- Connects a cell plate's flat tab to a circuit board that stands at right angles to it.
- Datum: the line where the board's back face meets its edge.
- Tab: its inner face lies 5.5 mm beyond the edge, parallel to it, and reaches 6 mm forward of the back face. It is 5.6 mm wide for one lug, or 11.5 mm for two side by side at 5.6 mm centres.
- Board: solder land on the back face; a 1.8 mm jig hole, 2.8 mm in from the edge.
- Behind the board there is only 1 mm before a plastic holder.
- Current: up to 12.5 A each.
- Both ends are soldered, and the joint with the tab is made on live cells.
- 480,000 a year.

The 1 mm gap behind the board sets the thickness: 0.8 mm leaves 0.2 mm free. At 5 mm wide that gives 4 mm², so 12.5 A is 3.1 A/mm² in copper. Two lugs side by side keep 0.6 mm between them.

The shape is a plain L, stamped and bent from strip. The inner radius is 0.8 mm, one thickness, so the copper doesn't crack. Tumbling takes off the burrs, and tin plating makes both ends solder quickly, which matters next to live cells.

The leg is 11 mm long: 5.5 mm to span from the tab to the board's edge, and 5.5 mm on the solder land. Its 1.8 mm hole lines up with the board's, so a jig pin can hold the two in place. The foot reaches 5.7 mm forward of the board's back, just short of the tab's end.

The model, in OpenSCAD:

```openscad
// Lug. Its leg (along -y) is soldered to the board's back, its foot (along +z) under a plate's tab.
// Origin: mid-width, where the outer faces of leg and foot would meet if the bend were sharp.
// The brief's datum, the board's back edge, is the line y = -5.5, z = 0.8; +z is forward.

$fn = 96;

TAB_HOLE = 1.8;
LUG_W = 5;
LUG_T = 0.8;
LUG_R = 0.8; // inside the bend
LUG_LEG = 11;
LUG_FOOT = 6.5;
LUG_HOLE_Y = -8.3;
eps = 0.01;

// Quarter arc of the bend, from the leg to the foot
function bend(r) = [
    for (i = [0 : $fn / 4])
        let (a = 270 + i * 360 / $fn)
        [-LUG_R - LUG_T + r * cos(a), LUG_R + LUG_T + r * sin(a)]
];

module outline() {
    inner = bend(LUG_R);
    polygon(concat(
        [[-LUG_LEG, 0]],
        bend(LUG_R + LUG_T),
        [[0, LUG_FOOT], [-LUG_T, LUG_FOOT]],
        [for (i = [len(inner) - 1 : -1 : 0]) inner[i]],
        [[-LUG_LEG, LUG_T]]
    ));
}

module lug() {
    difference() {
        rotate([90, 0, 90])
            linear_extrude(LUG_W, center = true)
                outline();
        translate([0, LUG_HOLE_Y, -eps])
            cylinder(d = TAB_HOLE, h = LUG_T + 2 * eps);
    }
}

lug();
```
